Two 31 kg battery packs slide into a robot from the front, side by side, and their far ends can't be reached with a tool. This part holds those ends down while the robot is trucked, with shocks up to 2 g. The datum is the packs' rear faces and the floor they stand on. Each pack has a rear foot 4 mm thick that reaches 22 mm back and spans 19 to 219 mm from the middle. A strip 5 mm thick lies on the floor from 23 to 37 mm back and stops the feet. M5 threads in the floor, 30 mm back and 70 and 210 mm to each side, serve both. A rubber cable edge begins 38 mm back. Twenty a year.

A fixed ledge that the feet slide under needs no tool at the back, so the keeper is a plain flat bar lying on the stop strip. It is laser-cut from 5 mm S235 and zinc plated.

The strip holds it 5 mm above the floor, so a 4 mm foot enters with 1 mm of play. The bar runs from 5 to 37 mm behind the packs. It covers 17 mm of each foot, stays 5 mm clear of the cases and ends 1 mm before the cable edge.

When a 2 g shock throws a pack upward, its weight takes up half, and the rear end pulls with 31 × 9.81 / 2 = 152 N. At the ledge's tip, 25 mm out from the screws, that bends the width over one foot, less its two holes, with only 5 MPa. One bar 450 mm long serves both packs, with four 5.5 mm holes for screws that pass through the strip too.

The part in CadQuery (millimetres):

```python
"""Battery keeper. The batteries slide in from the front, and their rear feet go under it.
Their rear faces lie at y = 42, with +y to the rear; z = 0 is the bar's underside, 5 above the floor."""

import cadquery as cq

CLEAR = {3: 3.4, 4: 4.5, 5: 5.5, 6: 6.6, 8: 9}  # ISO 273 clearance holes
BATTERY = (232, 410, 220)
BATTERY_AT = (119, -163)
BATTERY_FOOT = (22, 4)
KEEPER_T = 5
KEEPER_Y = BATTERY_AT[1] + BATTERY[1] / 2 + BATTERY_FOOT[0] + 1
KEEPER_BOLTS = [(x, KEEPER_Y + 7) for x in (-210, -70, 70, 210)]

lip = BATTERY_FOOT[0] - 4

strip = (
    cq.Workplane("XY")
    .box(450, lip + 14, KEEPER_T, centered=(True, False, False))
    .translate((0, KEEPER_Y - lip, 0))
    .edges("|Z")
    .fillet(2)
    .cut(cq.Workplane("XY").pushPoints(KEEPER_BOLTS).circle(CLEAR[5] / 2).extrude(KEEPER_T))
)

result = strip
```
